The first joint drive of a robot arm turns the shoulder link, a round tube. This piece joins the two. Distances run forward from the drive's output face.

- Output: boss of 52 mm, 2.5 mm proud of the fixed case. It has twelve M4 threads, 7 mm deep, on a 42 mm circle, and a 3 mm dowel on that circle. The M4 screws hold 5 kN each, on 9 mm washers.
- Tube: 82 mm H7 bore in a 4 mm wall, with a shoulder at 7 mm and a 78 mm opening beyond. It takes twelve countersunk radial M3 screws, 2 mm forward, one of them in line with the dowel; they are tightened to 1.5 N m. A 3.1 mm groove for setting its angle lies 97.5° from the dowel, anticlockwise as seen from the drive.
- Cables pass the centre in a nylon bush: 12 mm across, with a flange 18 mm wide and 1 mm thick at the output face.
- Load: 82 N m of twist in peaks, about 53 N m of tilt. The tilt rises to at least 82 N m when the next joint, which has the same drive and turns across this axis, gives its peak. The brake holds up to 110 N m.
- 200 a year; the link comes off for service.

Twist enters on a 42 mm circle and leaves at 82 mm, so this is a disc with a stout floor, turned from 7075.

The floor is 9 mm thick where the M4 screws clamp it. They hold 12 x 5,000 x 0.15 x 0.021 = 189 N m by friction, more than the brake. A 52 mm recess, 1.5 mm deep, centres the hub on the output boss and keeps it 1 mm clear of the fixed case.

The rim is 81.98 mm across and meets the tube's shoulder at 7 mm. Twelve radial M3 threads, 7 mm deep, draw the tube down on it. The close fit matters, since a gap uses up the screws' pull. At the loosest fit, a gap of 0.066 mm, I expect the row to slip near 55 N m of tilt. That is close to the steady 53, and 27 short of the 82 it must bear in peaks. So each rim must be turned to its own tube's bore, with a gap of 0.02 mm at most. At about 2 kN a screw, the row then holds 12 x 2,000 x 0.15 x 0.041 = 148 N m about the shoulder's edge, less some 30 for the gap. This has to be tested. In twist the same friction has the same lever, so the loosest row slips near 55 N m there too, short of the 82 in peaks. The close rim holds about 148 - 30 = 118, but twist and tilt share it. Both at 82 take √(82² + 82²) = 116, with almost nothing to spare. The brake's 110 with 53 of tilt takes 122, so even a close row may slip before the brake does. The test must load both ways at once.

A dowel hole and a radial key pin fix the angle. The centre has a 12 mm hole and a shallow recess for the cable bush.

CAD program (CadQuery, mm):

```python
"""Output hub 20. Takes the tube's row of radial screws. Z = 0 is the drive's output face, and forward is -Z."""

import math
import cadquery as cq

ROW_PITCH = 20
RING_FIT = 0.02  # of a ring or hub in its tube: so close that the radial screws draw the tube down on it, and the row holds by friction
PRESS = 0.01
BOSS_PILOT = 1.5
SHOULDER_RING = 10
CABLE_HOLE = 12
BUSH_RECESS = 18.5
BUSH_RECESS_DEEP = 1.1
DOWEL = 3
DOWEL_HOLE = 3.02
KEY_LONG = 6
KEY_PROUD = 1.2
PITCH = {3: 0.5}
CLEAR = {4: 4.5}

FLANGE = 78
SEAT = 23  # its flange's front face
BOSS = 52
OUT_PCD = 42
OUT_SCREW = 4
OUT_SCREWS = 12
FLOOR = 9  # what the output screws clamp
SCREWS = 12  # in the radial row

RING = FLANGE + 4
ROW = SEAT - SHOULDER_RING / 2
HUB_ROW = ROW - ROW_PITCH


def lean(length, angle):
    return abs(length) * math.tan(math.radians(angle))


def turned(points):
    """A solid of revolution about Z."""
    return cq.Workplane("XZ").polyline(points).close().revolve(360, (0, 0, 0), (0, 1, 0))


def tapped(d, depth):
    """A blind thread, with the tap drill three pitches deeper."""
    core, floor = (d - PITCH[d]) / 2, -depth - 3 * PITCH[d]
    return turned([(0, 1), (0, floor - lean(core, 20)), (core, floor), (core, -depth), (d / 2, -depth), (d / 2, 1)])


def reamed(d, depth):
    """A blind pin hole, with the drill 1.5 deeper."""
    core, floor = round(d - 0.2, 1) / 2, -depth - 1.5
    return turned([(0, 1), (0, floor - lean(core, 20)), (core, floor), (core, -depth), (d / 2, -depth), (d / 2, 1)])


def radial(tool, angle):
    """The tool in the hub's row, looking outward."""
    return (
        tool.rotate((0, 0, 0), (0, 1, 0), 90)
        .translate((RING / 2, 0, HUB_ROW))
        .rotate((0, 0, 0), (0, 0, 1), angle)
    )


KEY_ANGLE = 90 + 90 / SCREWS  # a key pin stands in its row of screws, a quarter of their pitch from one
LEAD_IN = 0.4
HUB_RIM = 10.5
EDGE = 0.3  # chamfer of the other edges

bore, web = CABLE_HOLE / 2, RING / 2 - HUB_RIM
r, front, rear = (RING - RING_FIT) / 2, HUB_ROW - 5, min(HUB_ROW + 4, 0.7)

hub = turned([
    (bore, -FLOOR + EDGE), (bore + EDGE, -FLOOR),
    (web - EDGE, -FLOOR), (web, -FLOOR + EDGE),
    (web, front),
    (r - LEAD_IN, front), (r, front + LEAD_IN),
    (r, rear - EDGE), (r - EDGE, rear),
    (r - 3, rear),
    (r - 3, BOSS_PILOT - EDGE), (r - 3 - EDGE, BOSS_PILOT),
    (BOSS / 2 + EDGE, BOSS_PILOT), (BOSS / 2, BOSS_PILOT - EDGE),
    (BOSS / 2, 0),
    (BUSH_RECESS / 2, 0),
    (BUSH_RECESS / 2, -BUSH_RECESS_DEEP),
    (bore + EDGE, -BUSH_RECESS_DEEP), (bore, -BUSH_RECESS_DEEP - EDGE),
])

hub = (
    hub.copyWorkplane(cq.Workplane("XY"))
    .polarArray(OUT_PCD / 2, 180 / OUT_SCREWS, 360, OUT_SCREWS)
    .hole(CLEAR[OUT_SCREW])
    .copyWorkplane(cq.Workplane("XY"))
    .pushPoints([(OUT_PCD / 2, 0)])
    .hole(DOWEL_HOLE)
)

for k in range(SCREWS):
    hub = hub.cut(radial(tapped(3, 7), 360 * k / SCREWS))
hub = hub.cut(radial(reamed(DOWEL - PRESS, KEY_LONG - KEY_PROUD), KEY_ANGLE))

result = hub
```
